This cover closes the drive in a robot finger's first link and carries one of that joint's bearings. Datum: the joint's axis, Y, pointing to the back of the hand; Z to the fingertip.

1. The housing's seam lies at y = 5.3. Its gear room is a slot 11 mm wide with round ends, centred at z = 0 and 13.05. A circuit board's top lies at y = 4.3.
2. M1.6 threads in the housing at x = -4.75, z = 17.95 and x = -6.9, z = 9.5.
3. The neighbouring fork's bush, bore 4 mm, lies on the axis from y = 6.6 to 8.1. Side load 80 N in a knock.
4. Round the joint the link is a 13 mm barrel ending at y = 6.5. From z = 6.8 up its back lies about 10 mm from the datum, falling 4° toward the tip. The end face at z = 6.8 stops the joint.
5. A side plate begins at x = 6.65; the housing closes the link above z = 19.8.
6. Three 0.6 mm cores cross the joint under the cover and end on the board. Three more run from the board to the next joint, and leave through the housing's end wall at x = 5.1.
7. 1,200 a year.

Milled from 7075-T6, the cover continues the link's back and barrel, and meets the housing at a flat seam.

A lip 0.66 mm wide, with 0.04 mm of play on each side, drops into the gear room. It places the cover, and with it the bearing stub, so the two M1.6 screws only have to hold. Inside the lip the cover is hollow up to y = 5.9, which leaves room over the board and 0.6 mm of metal at the barrel's end.

The stub is in one piece with the cover, 3.97 mm across, and reaches 1.4 mm into the bush. At 80 N the pressure is 80 / (4 × 1.4) = 14 MPa.

The screw heads are sunk to y = 7.7. A fan-shaped window in the seam lets the cores swing as the joint turns, and a groove leads the next joint's cores from the board to the end wall. The cover stops 0.05 mm short of the side plate and of the housing's end wall.

CAD program (FreeCAD, mm):

```python
"""First phalanx cover."""

import math
import FreeCAD as App
import Part
from FreeCAD import Vector

BARREL_R, HALF, BARREL_EDGE = 6.5, 6.5, 0.5  # a joint's barrel: radius, half width and edge radius
GAP = 0.15  # between barrel and cheek
CHEEK_IN, CHEEK_OUT = HALF + GAP, 8.6
PHALANX = 27
BACK = 10
BACK_TAPER = 4
BACK_HALF, BACK_R, CREASE, SIDE_R = 7.3, 2.5, 1.1, 0.8  # the back stands in from the sides, behind a crease
WIDE_FROM, BACK_FROM = 5.6, 6.8  # where the first phalanx widens above its barrel, and where its back begins
SPLIT = 5.3  # seam between housing and cover
MODULE = 0.3
MOTOR_TEETH, LAY_TEETH, WHEEL_TEETH = 11, 14, 31
LAY_AT = MODULE * (LAY_TEETH + WHEEL_TEETH) / 2
MOTOR_AT = LAY_AT + MODULE * (MOTOR_TEETH + WHEEL_TEETH) / 2
TAIL = 19.8
ROOM_R, LIP_W, LIP_PLAY = 5.5, 0.7, 0.04  # gear room, and the cover's lip in it
IDLE_BUSH = (4, 7, 1.5)
RUNNING = 0.03
BOARD_AT = 3.5
BOARD_T = 0.8
CEILING = 5.9
LEAD_AT = 5.1
LEAD_WAY = 1.8
WINDOW = 72
IDLE_AT = HALF + 0.1
SMALL_CLEAR = 1.8
SMALL_BORE = 2.6
WIDE_SEAT = 7.7
CORNER_SCREW = (4.75, 17.95)
BACK_SCREWS = [CORNER_SCREW, (6.9, 9.5)]  # the lower one stands 2 further out to the side, to pass a gear in the housing
LEAD_FLOOR, STUB_END = BOARD_AT + BOARD_T - 0.05, IDLE_AT + IDLE_BUSH[2] - 0.1


def polar(radius, degrees):
    return radius * math.cos(math.radians(degrees)), radius * math.sin(math.radians(degrees))


def sideways(u, v, y):
    """The spread drive lies sideways in the first phalanx: its u, v are -x, z."""
    return Vector(-u, y, v)


def box(x0, y0, z0, x1, y1, z1):
    return Part.makeBox(x1 - x0, y1 - y0, z1 - z0, Vector(x0, y0, z0))


def panel(x0, y0, x1, y1, r, start, end):
    """An upright block with rounded corners."""
    block = box(x0, y0, start, x1, y1, end)
    upright = [e for e in block.Edges if e.BoundBox.ZLength > (end - start) / 2]
    return block.makeFillet(r, upright)


def disc(d, spot, start, end):
    return Part.makeCylinder(d / 2, end - start, sideways(*spot, start), Vector(0, 1, 0))


def slot(width, a, b, start, end):
    a, b = sideways(*a, start), sideways(*b, start)
    along = (b - a).normalize() * (width / 2)
    across = along.cross(Vector(0, 1, 0))
    edges = [
        Part.LineSegment(a + across, b + across).toShape(),
        Part.Arc(b + across, b + along, b - across).toShape(),
        Part.LineSegment(b - across, a - across).toShape(),
        Part.Arc(a - across, a - along, a + across).toShape(),
    ]
    return Part.Face(Part.Wire(edges)).extrude(Vector(0, end - start, 0))


def link_body():
    """The wide part of the link, with a tapering rounded back."""
    sides = panel(-CHEEK_OUT, -30, CHEEK_OUT, -CREASE, SIDE_R, -6, PHALANX + 8)
    back = panel(-BACK_HALF, -20, BACK_HALF, 0, BACK_R, -6, PHALANX + 8)
    taper = App.Placement(Vector(0, BACK, 3), App.Rotation(Vector(1, 0, 0), BACK_TAPER))
    body = sides.fuse(back).removeSplitter().transformed(taper.toMatrix())
    body = body.common(box(-12, 0, WIDE_FROM, 12, 12, TAIL + 1))
    return body.cut(box(-12, HALF, 0, 12, 13, BACK_FROM))


def barrel(length):
    """A joint's barrel and the flat flanks that run on from it, with rounded edges."""
    r, e = BARREL_R, BARREL_EDGE
    bend = e * (1 - math.sqrt(0.5))
    half = Part.Wire([
        Part.LineSegment(Vector(0, 0, 0), Vector(r, 0, 0)).toShape(),
        Part.LineSegment(Vector(r, 0, 0), Vector(r, HALF - e, 0)).toShape(),
        Part.Arc(Vector(r, HALF - e, 0), Vector(r - bend, HALF - bend, 0), Vector(r - e, HALF, 0)).toShape(),
        Part.LineSegment(Vector(r - e, HALF, 0), Vector(0, HALF, 0)).toShape(),
        Part.LineSegment(Vector(0, HALF, 0), Vector(0, 0, 0)).toShape(),
    ])
    turned = Part.Face(half).revolve(Vector(0, 0, 0), Vector(0, 1, 0), 180)
    return turned.fuse(panel(-HALF, -BARREL_R, HALF, BARREL_R, BARREL_EDGE, 0, length))


def lead_window():
    """A window through which a lead crosses the joint over its axis."""
    r = BARREL_R + 0.1
    centre = sideways(0, 0, LEAD_FLOOR)
    a, m, b = (sideways(*polar(r, -90 + WINDOW * k), LEAD_FLOOR) for k in (-1, 0, 1))
    fan = Part.Wire([
        Part.LineSegment(centre, a).toShape(),
        Part.Arc(a, m, b).toShape(),
        Part.LineSegment(b, centre).toShape(),
    ])
    return Part.Face(fan).extrude(Vector(0, CEILING - LEAD_FLOOR, 0))


cover = link_body().fuse(barrel(9)).removeSplitter()
cover = cover.common(box(-9, SPLIT, -9, CHEEK_IN - 0.05, 12, TAIL - 0.05))

# Locating lip, room over the board, and the stub that runs in the idler bush
cover = cover.fuse(slot(2 * (ROOM_R - LIP_PLAY), (0, 0), (0, MOTOR_AT), BOARD_AT + BOARD_T + 0.2, SPLIT)).removeSplitter()
cover = cover.cut(slot(2 * (ROOM_R - LIP_W), (0, 0), (0, MOTOR_AT), BOARD_AT, CEILING))
cover = cover.fuse(disc(IDLE_BUSH[0] - RUNNING, (0, 0), HALF, STUB_END)).removeSplitter()

# Screw seats
for screw in BACK_SCREWS:
    cover = cover.cut(disc(SMALL_CLEAR, screw, SPLIT, WIDE_SEAT))
    cover = cover.cut(disc(SMALL_BORE, screw, WIDE_SEAT, WIDE_SEAT + 5))

# Grooves in the seam for the leads
cover = cover.cut(slot(LEAD_WAY + 0.4, (-3.2, 15.2), (-LEAD_AT, TAIL + 0.4), LEAD_FLOOR, CEILING))
cover = cover.cut(lead_window())

result = cover.removeSplitter()
Part.show(result)
```
